On a robotic mower the cutting heads work just ahead of the electrical box and throw up wet clippings. This part guards the front edge of the box's roof. Datum: x rearward, y from the middle, in mm.

- The box's front wall is at x -64. Reach at least 50 ahead of it and cover y ±260.
- Five M6 studs stand on the roof at x -49, y 0, ±125 and ±250. A metal strip, 20 wide, clamps the part down over them.
- A motor cover on the roof begins at x -37.
- The middle head, at its highest setting, comes within about 2 mm of the part's underside, and over a hump it may strike it.
- Sun, rain, fertiliser.
- 800 a year.

The head below can hit this guard, so it has to give way and spring back. A metal lip would bend or stop the head. I use EPDM rubber, 2 mm thick, which also stands up to weather and sun.

It is a plain rectangle, 84 × 536 mm, cut from sheet on a steel-rule die. From the front wall it reaches 58 mm forward and hangs free there. Its rear edge at x -38 stops 1 mm short of the motor cover, which gives the clamping strip its full width of rubber to bear on.

The five holes are 7 mm for M6 studs. Rubber stretches and the sheet is long, so the extra millimetre lets it drop over all five without pulling. The strip's pressure, not the holes, keeps it in place.

CAD program (FreeCAD, mm):

```python
"""Mudflap."""

import FreeCAD as App
import Part
from FreeCAD import Vector


def pierce(shape, points, d, reach=4):
    """Holes through the sheet at each point."""
    return shape.cut([Part.makeCylinder(d / 2, 2 * reach, Vector(x, y, -reach)) for x, y in points])


FLAP_X, FLAP_Y, FLAP_STUDS = (-122, -38), 268, [(-49, y) for y in (-250, -125, 0, 125, 250)]
FLAP_T = 2

flap = Part.makeBox(FLAP_X[1] - FLAP_X[0], 2 * FLAP_Y, FLAP_T, Vector(FLAP_X[0], -FLAP_Y, 0))
corners = [e for e in flap.Edges if e.BoundBox.ZLength > FLAP_T / 2]
flap = flap.makeFillet(2, corners)
flap = pierce(flap, FLAP_STUDS, 7)

result = flap
Part.show(result)
```
